Design the driven rear axle of a 270 kg washing robot. It carries two road wheels, takes the drive from a gear, and passes part of it on to the front axle by chain.

All positions are from the machine's centre line, left negative:
- Bearings of 25 mm bore at ±203 mm, locked by their own set screws.
- Wheel hubs of 20 mm bore from ±240 to ±289 mm, with 6 mm keyways. Each is held on by an M8 end screw and a washer.
- Gear hub of 25 mm bore from −22 to +16 mm, 8 mm keyway.
- Chain sprocket of 25 mm bore from −114 to −86 mm, 8 mm keyway.
- Wheel load up to 2,300 N, with the arm out over one rear wheel, acting at ±301 mm. Peak drive torque 140 Nm.
- Slurry and washdown; 100 a year.

Every piece between the wheels has a 25 mm bore, so the axle is 25 mm bright bar, of stainless 17-4PH aged to H1025. The middle needs no turning; only the two ends are turned down to 20 mm, less 0.03 mm for a sliding fit.

The shoulders at ±240 mm locate the hubs. The axle ends at ±288.5 mm, half a millimetre inside the hub's face, so the washer clamps the hub and not the bar. Each end is tapped M8, 15 mm deep.

The weak place is a wheel's keyseat, which begins at 246 mm: 2,300 N at 55 mm gives 127 Nm, and over about 640 mm³ that is 198 MPa. Peak torque puts 46 MPa of shear into the 25 mm bar, but the loaded wheel can take all of it, and over about 1,430 mm³ at its keyseat that is 98 MPa. Together they make √(198² + 3 × 98²) = 261 MPa, over the 205 MPa at which annealed 304 yields. The bending also reverses with every turn, and a keyseat about halves 304's fatigue limit of some 240 MPa, to 120.

So 304 is too weak here, and the bar is 17-4PH: aged to H1025 it yields at 1,000 MPa, and half its fatigue limit of about 500 MPa is 250, over the 198 that reverses. It is bought already aged, so no heat treatment follows the machining, and it stands slurry nearly as well as 304.

At the shoulders, 2,300 N at 61 mm gives 140 Nm, or 179 MPa. A sharp corner can treble that to 537 MPa, past the fatigue limit. A radius of 0.8 mm about doubles it, to 358, and the 1 mm chamfers in the hubs' bores clear it. The axle still needs a load test.

Four keyseats are milled in one line, so the bar isn't turned between cuts. The gear's is 32 mm long, the sprocket's 25 and the wheels' 36.

The model, in CadQuery:

```python
"""Rear axle, of stainless 17-4PH aged to H1025. It lies along z: the machine's centre line is z = 0, and the left end is negative."""

import cadquery as cq

SLIP = 0.03
PITCH = {3: 0.5, 4: 0.7, 5: 0.8, 6: 1, 8: 1.25, 10: 1.5, 12: 1.75, 16: 2}
KEY = {4: (4, 2.5), 5: (5, 3), 6: (6, 3.5), 8: (7, 4), 12: (8, 5)}    # DIN 6885: width: height, depth in the shaft
WHEEL_Y = 283
AXLE_D = 25
JOURNAL_D = 20
JOURNAL_Y = 240
SHOULDER_R = 0.8                           # the 1 mm chamfer in a hub's bore clears it
HUB_T = 6
CHAIN_Y = -110
GEAR_Y = -22


def tapped(z, way, d, depth):
    """A blind thread with its deeper core hole."""
    pitch = PITCH[d]
    core = round((d - pitch) * 10 + 0.01) / 10
    end = cq.Workplane("XY", origin=(0, 0, z))
    thread = end.circle(d / 2).extrude(way * depth)
    return thread.union(end.circle(core / 2).extrude(way * (depth + 2 * pitch)))


def keyseat(d, width, length, z):
    """A shaft's seat for a parallel key, facing +x."""
    return (
        cq.Workplane("YZ", origin=(d / 2 - KEY[width][1], 0, z))
        .slot2D(length, width, 90)
        .extrude(d)
    )


AXLE_END = WHEEL_Y + HUB_T - 0.5
WHEEL_KEY, SPROCKET_KEY, GEAR_KEY = (6, 36, 264), (8, 25, CHAIN_Y + 9), (8, 32, GEAR_Y + 19)      # width, length, middle along z


def axle(*keys):
    edge = 1
    journal_r = (JOURNAL_D - SLIP) / 2
    bar = (
        cq.Workplane("XZ")
        .polyline([
            (0, -AXLE_END),
            (journal_r - edge, -AXLE_END),
            (journal_r, -AXLE_END + edge),
            (journal_r, -JOURNAL_Y),
            (AXLE_D / 2, -JOURNAL_Y),
            (AXLE_D / 2, JOURNAL_Y),
            (journal_r, JOURNAL_Y),
            (journal_r, AXLE_END - edge),
            (journal_r - edge, AXLE_END),
            (0, AXLE_END),
        ])
        .close()
        .revolve(360, (0, 0, 0), (0, 1, 0))
    )
    bar = (
        bar.edges("%CIRCLE")
        .filter(lambda e: abs(e.radius() - journal_r) < 0.01 and abs(abs(e.Center().z) - JOURNAL_Y) < 0.01)
        .fillet(SHOULDER_R)
    )
    for s in (-1, 1):
        bar = bar.cut(tapped(s * AXLE_END, -s, 8, 15))
        bar = bar.cut(keyseat(JOURNAL_D, *WHEEL_KEY[:2], s * WHEEL_KEY[2]))
    for key in keys:
        bar = bar.cut(keyseat(AXLE_D, *key))
    return bar


result = axle(SPROCKET_KEY, GEAR_KEY)
```
